Design the rocking catch that locks a 32 mm vacuum wand into its socket, holds a 100 N pull and lets go when a thumb presses with 20 N at most. Measured from the middle of the socket's mouth, the wand's 8 mm hole lies 45 mm in; the catch reaches it through an 8.6 mm window, surrounded by a flat 18.8 mm off the axis, and should cover that window against leaks. It rocks 11° on a 2 mm pin, 21.7 mm off the axis and 34.5 mm in, between lugs 11.6 mm apart. A 5 mm spring, 9 mm long, stands on the same level as the flat, 22 mm in. Its visible end continues a cover that stops 31 mm in, 21 mm wide at its foot and 30 mm off the axis at the top. Yearly number: 300,000.

The catch is a two-armed lever: tooth on one side of the pin, button on the other, with the spring under the button. Acetal, injection moulded, is strong enough for the tooth and turns freely on a steel pin.

The tooth is round, 6.4 mm across, so it enters the 8 mm hole even if the wand stops up to 1 mm short. Its slope toward the mouth lets the arriving wand lift it; its other face is steep and holds. The pin lies further from the axis than the tooth's tip, so a pull on the wand turns the tooth inward. At the root the cored tooth has about 26 mm², so 100 N gives 4 MPa in shear.

The lever lies on the flat round the window and closes it. The button is hollow, with its skirts cut away so that it can sink, and dimples give the thumb grip. A short peg keeps the spring in place.

The part in FreeCAD (millimetres):

```python
"""Latch."""

import math

import FreeCAD as App
import Part
from FreeCAD import Vector

DRAFT = 1
TAPER = 0.011  # of bores and spigots, a side
SOCKET_DEPTH = 55
POD_W = 21
POD_TOP = [(26, -60), (30.3, -32), (30, -14)]
SKIRT, BUTTON_W = [(27.5, -30.4), (18.4, -26), (22.6, -16.2), (22.6, -10)], 15.2
LATCH_PIVOT = (21.7, -34.5)
LATCH_PIN = (2, 16)
LATCH_W = 11.4
LUG_Y = (5.9, 8.1)
LAND_X = 18.8
WAND_HOLE_Z = 10 - SOCKET_DEPTH  # a round 8 mm hole, 10 from the wand's end
TOOTH_D, TOOTH_Z = 6.4, WAND_HOLE_Z + 0.6  # it swings into the hole with the wand up to 1 short of the shoulder
TOOTH_RAMP = [(19, -39.8), (14.3, -45), (14.3, -50), (19, -50)]
LEVER_UNDER = [(LAND_X, -52), (LAND_X, -39.5), (19.1, -36), (19.4, -32.4), (22, -31.6), (26, -27.6)]
LEVER_OVER = [(27.5, -28), (27.5, -30.4), (24.6, -33), (23.8, -36), (22.4, -38), (21.6, -46), (20.6, -52)]
LATCH_SEAT = (LAND_X, -22)
LATCH_SPRING_D = 5
LATCH_SPRING_L = 9


def post(d, start, end, slope=TAPER):
    """A round post or bore, d across at the start, that narrows toward the end."""
    axis = Vector(*end) - Vector(*start)
    height = axis.Length
    return Part.makeCone(d / 2, d / 2 - slope * height, height, Vector(*start), axis)


def prism(points, width):
    """An outline on the XZ plane, drawn out to both sides."""
    outline = [Vector(x, -width / 2, z) for x, z in points]
    return Part.Face(Part.makePolygon(outline + outline[:1])).extrude(Vector(0, width, 0))


def drafted_block(width, bottom, top, start, length, angle):
    """A block along +X from x = start, its four sides drafted inward."""
    inset = length * math.tan(math.radians(angle))
    block = Part.makeWedge(
        -width / 2, start, bottom, bottom + inset, -width / 2 + inset,
        width / 2, start + length, top, top - inset, width / 2 - inset,
    )
    block.rotate(Vector(0, 0, 0), Vector(0, 0, 1), -90)
    return block


def pod():
    """The shape that the latch's cover and its button share."""
    sides = drafted_block(POD_W, -100, 100, 12, 25, 2)
    bottom, middle, top = [Vector(0, y, z) for y, z in POD_TOP]
    arc = Part.Arc(bottom, middle, top).toShape()
    lines = Part.makePolygon([top, Vector(0, 3, top.z + 1.5), Vector(0, 5, bottom.z - 4.5), bottom])
    profile = Part.Face(Part.Wire([arc] + lines.Edges))
    body = profile.revolve(Vector(0, 0, 0), Vector(0, 0, 1), 360).common(sides)
    return body.makeFillet(2, [edge for edge in body.Edges if edge.BoundBox.XMax > 20])


def latch_width(width):
    bottom, top = -60, -15.6
    return drafted_block(width, bottom, top, 14, 20, DRAFT)


def button_room():
    behind_lever = prism([*LEVER_UNDER[-3:], (30, LEVER_UNDER[-1][1] + 0.3), (30, 0), (10, 0), (10, LEVER_UNDER[-3][1])], 30)
    inside = Part.makeCylinder(POD_TOP[-1][0] - 1.8, 45, Vector(0, 0, -45))
    return latch_width(BUTTON_W).common(behind_lever).common(inside)


def tooth_core():
    return post(2.8, (23, 0, TOOTH_Z - 0.2), (17.8, 0, TOOTH_Z - 0.2))


def latch_hole():
    x, z = LATCH_PIVOT
    return post(LATCH_PIN[0] + 0.1, (x, -LUG_Y[0], z), (x, 50, z), -TAPER)


# dimpled button, its skirts cut away so that it can sink
latch = pod().common(prism([(33, SKIRT[0][1] + 0.2), *SKIRT, (33, SKIRT[-1][1])], 30))
for row in range(4):
    for angle in (-11, 0, 11):
        a = math.radians(angle)
        centre = Vector(31.3 * math.cos(a), 31.3 * math.sin(a), -27 + 3.3 * row)
        latch = latch.cut(Part.makeSphere(1.4, centre))

# lever, round cored tooth with a tapered tip, and the spring's seat and peg
lever = prism(LEVER_UNDER + LEVER_OVER, 30).common(latch_width(LATCH_W + 0.2))
tooth = prism(TOOTH_RAMP, 30)
for more, slope in ((0.1, TAPER), (1.4, 0.2)):
    tooth = tooth.common(post(TOOTH_D + more, (20, 0, TOOTH_Z), (10, 0, TOOTH_Z), slope))
latch = latch.fuse(lever).fuse(tooth).removeSplitter()
latch = latch.cut(button_room()).cut(latch_hole()).cut(tooth_core())

seat_x, seat_z = LATCH_SEAT[0] + LATCH_SPRING_L, LATCH_SEAT[1]
seat = post(LATCH_SPRING_D + 1, (seat_x, 0, seat_z), (seat_x + 1.2, 0, seat_z), -TAPER)
peg = post(LATCH_SPRING_D - 1.6, (seat_x, 0, seat_z), (seat_x - 2.5, 0, seat_z))
result = latch.fuse(seat).fuse(peg).removeSplitter()
Part.show(result)
```
